The upright back of a cantilevered air table, which carries 300 kg of paper 0.51 m in front of it. Positions are x and height above the table's top, in mm.

- Table: 35 thick, 1,025 deep, joined to the front face; left edge at x −717, right edge at x 635; top at 0, falling at 3° to the right from x 110.
- Behind: six rail carriages at x −422, −95, 386 and heights 42 and 162; four M6 screws each, 35 × 35 apart, driven from the front. Their seats must be coplanar.
- Drive plate behind: four M8 screws at x −250 and −150, heights 147 and 179; needs 1.5 of adjustment.
- A switch nut reaches down to 201 at x −257.
- The gearbox on the drive plate passes over the top edge from x −240 to −155, its underside at 206.
- Behind: air inlet M26 × 1.5 at x −35, −16.5; stop, two M8 at x 200, heights 83 and 121; cable bracket, two M5 at x 92, heights −26 and 4.
- Cover: sits on the top edge at 205; M6 from above at x −560, −532, 450, 478, 16.5 in front of the carriages.
- Mirror strip, 5 high: glued to the front under the table, at heights −44 to −39.

100 a year.

Stiffness decides the thickness. The paper's 1.5 kNm bends this plate between table and carriages. At 33 mm thick and 1,332 mm wide, that lowers the table's front by about 0.2 mm; half the thickness would give eight times as much.

The blank is 35 mm S235, plasma-cut to 1,332 × 249 mm and welded to the table. Only then are two long seats milled 2 mm into its back, one for each row of carriages. The upper seat runs on to the top edge and takes the drive plate too.

Carriage screws pass through 6.6 mm holes from the front. The drive's M8 screws get 11 mm holes, which allow the 1.5 mm of adjustment. A 6 mm deep step in the top edge clears the switch nut and the gearbox, which sits only 1 mm above that edge and may be set 1.5 mm lower.

Stop and cable bracket have blind threads, so the front stays closed there. Five 8.5 mm holes clamp the plate during milling.

CAD program (CadQuery, mm):

```python
"""Table slide, lying on its back.

x is as in the brief, y is the height above the table's top, z = 0 is the carriages' seats and +z the front.
So +y points up and -z to the rear. Constants ending in _Z, SLIDE_BOTTOM and SLIDE_TOP are heights
above the floor, with the table's top at 672.
"""

import cadquery as cq


def row(first, pitch, count):
    return [first + k * pitch for k in range(count)]


def centred(pitch, count, middle=0):
    return row(middle - pitch * (count - 1) / 2, pitch, count)


def grid(xs, ys):
    return [(x, y) for x in xs for y in ys]


def pair(apart, middle=0):
    return centred(apart, 2, middle)


PITCH = {3: 0.5, 4: 0.7, 5: 0.8, 6: 1, 8: 1.25, 10: 1.5, 12: 1.75, 16: 2}
TAP_DRILL = {3: 2.5, 4: 3.3, 5: 4.2, 6: 5, 8: 6.8, 10: 8.5, 12: 10.2, 16: 14}
CLEARANCE = {3: 3.4, 4: 4.5, 5: 5.5, 6: 6.6, 8: 9, 10: 11, 12: 13.5, 16: 17.5}
FIXTURE_HOLE = 8.5  # holds a plate down while its seats are milled
EDGE_BREAK = 0.3
BLOCK = {35: (55, 7.5, 70, 112, 80, 50, 50, 8, 13), 25: (40, 5.5, 48, 84, 58, 35, 35, 6, 8), 20: (30, 4.6, 44, 56, 30, 0, 32, 5, 6)}
CHAIN_W = 50
CHAIN_LINK = 45
PAN_Z = 636
LOOP_FIXED = 65
LOOP_LINKS = (9, 8)
LOOP_BEND = LOOP_FIXED + LOOP_LINKS[0] * CHAIN_LINK
LOOP_END = LOOP_BEND - LOOP_LINKS[1] * CHAIN_LINK
LOOP_HITCH = grid([LOOP_END - 18], pair(30, PAN_Z + CHAIN_W / 2))
MODULE = 2
TABLE_TEETH = 30
TABLE_RAIL_Z = (714, 834)
TABLE_RACK = 20
TABLE_RACK_Z = 859
TABLE_BLOCK_X = (-422, -95, 386)
TABLE_BLOCK_HOLES = [(x + dx, z + dz) for x, z in grid(TABLE_BLOCK_X, TABLE_RAIL_Z) for dx, dz in grid(pair(BLOCK[25][5]), pair(BLOCK[25][6]))]
STOP_X = 200
STOP_Z = 774
STOP_SCREWS = pair(38)
SLIDE_T = 33
SLIDE_LEFT = -697
SLIDE_BOTTOM = 628
SLIDE_TOP = 877
SLIDE_LAND, SLIDE_LAND_W, SLIDE_FIXTURE = 2, 56, grid(row(-640, 300, 5), [STOP_Z])  # the blocks' seats are milled in its back after welding
TABLE_DRIVE_X, TABLE_DRIVE_Z = -200, TABLE_RACK_Z + TABLE_RACK - MODULE + MODULE * TABLE_TEETH / 2
DRIVE_PLATE_SCREWS = grid(pair(100), (-88, -56))
TABLE_SWITCH = (-57, -23)
DRIVE_HOLES, DRIVE_HOLE_D = [(TABLE_DRIVE_X + x, TABLE_DRIVE_Z + z) for x, z in DRIVE_PLATE_SCREWS], 11  # oversize: the mesh is set from the front
TABLE_SWITCH_X = TABLE_DRIVE_X + TABLE_SWITCH[0]
SLIDE_RELIEF = (TABLE_SWITCH_X - 15, TABLE_DRIVE_X + 50)
TABLE_Z = 672
TABLE_LEFT = -717
TABLE_RIGHT = 635
SKIN_T = 4
RIB_H = 25
RIB_Z = TABLE_Z - SKIN_T - RIB_H
VALVE_PITCH = 91
VALVE_X = row(-672, VALVE_PITCH, 9)
INLET_X = VALVE_X[-2]
INLET_Z = RIB_Z + RIB_H / 2
INLET_THREAD = 26
TABLE_MIDDLE = (TABLE_LEFT + TABLE_RIGHT) / 2
COVER_SCREW_X = pair(1010, TABLE_MIDDLE)
STAY_SCREWS = pair(28)


def slab(x0, x1, y0, y1, z0, z1):
    return cq.Workplane("XY").box(x1 - x0, y1 - y0, z1 - z0, centered=False).translate((x0, y0, z0))


def drill(plane, d, points, depth):
    return plane.pushPoints(points).circle(d / 2).extrude(depth)


def tap(plane, m, points, depth):
    """A blind thread with its tap drill three pitches deeper."""
    return drill(plane, m, points, depth).union(drill(plane, TAP_DRILL[m], points, depth + 3 * PITCH[m]))


def on_table(points):
    return [(x, z - TABLE_Z) for x, z in points]


lower, upper = [pair(SLIDE_LAND_W, z - TABLE_Z) for z in TABLE_RAIL_Z]
top = SLIDE_TOP - TABLE_Z
through = SLIDE_T + SLIDE_LAND

slide = slab(SLIDE_LEFT, TABLE_RIGHT, SLIDE_BOTTOM - TABLE_Z, top, -SLIDE_LAND, SLIDE_T)
for edges in lower, (upper[0], top):  # seats of the blocks and the drive plate
    slide = slide.cut(slab(SLIDE_LEFT, TABLE_RIGHT, *edges, -SLIDE_LAND, 0))
slide = slide.cut(slab(*SLIDE_RELIEF, top - 6, top, 0, SLIDE_T))  # clears the switch's nut and the gearbox

# the cut outline, front and back, but not the steps between the seats
slide = (
    slide.faces()
    .filter(lambda face: face.BoundingBox().zlen > through / 2)
    .edges("not |Z")
    .chamfer(EDGE_BREAK)
)

back = cq.Workplane("XY", origin=(0, 0, -SLIDE_LAND))
upper_edge = cq.Workplane("XZ", origin=(0, top, 0))
cover_screws = [(x + dx, SLIDE_T / 2) for x in COVER_SCREW_X for dx in STAY_SCREWS]

slide = (
    slide.cut(drill(back, CLEARANCE[6], on_table(TABLE_BLOCK_HOLES), through))
    .cut(drill(back, DRIVE_HOLE_D, on_table(DRIVE_HOLES), through))
    .cut(drill(back, FIXTURE_HOLE, on_table(SLIDE_FIXTURE), through))
    .cut(drill(back, INLET_THREAD, on_table([(INLET_X, INLET_Z)]), 18))  # air inlet M26 x 1.5
    .cut(drill(back, INLET_THREAD - 1.5, on_table([(INLET_X, INLET_Z)]), through))
    .cut(tap(back, 8, on_table([(STOP_X, STOP_Z + z) for z in STOP_SCREWS]), 14))
    .cut(tap(back, 5, on_table(LOOP_HITCH), 12))
    .cut(tap(upper_edge, 6, cover_screws, 15))
)

result = slide
```
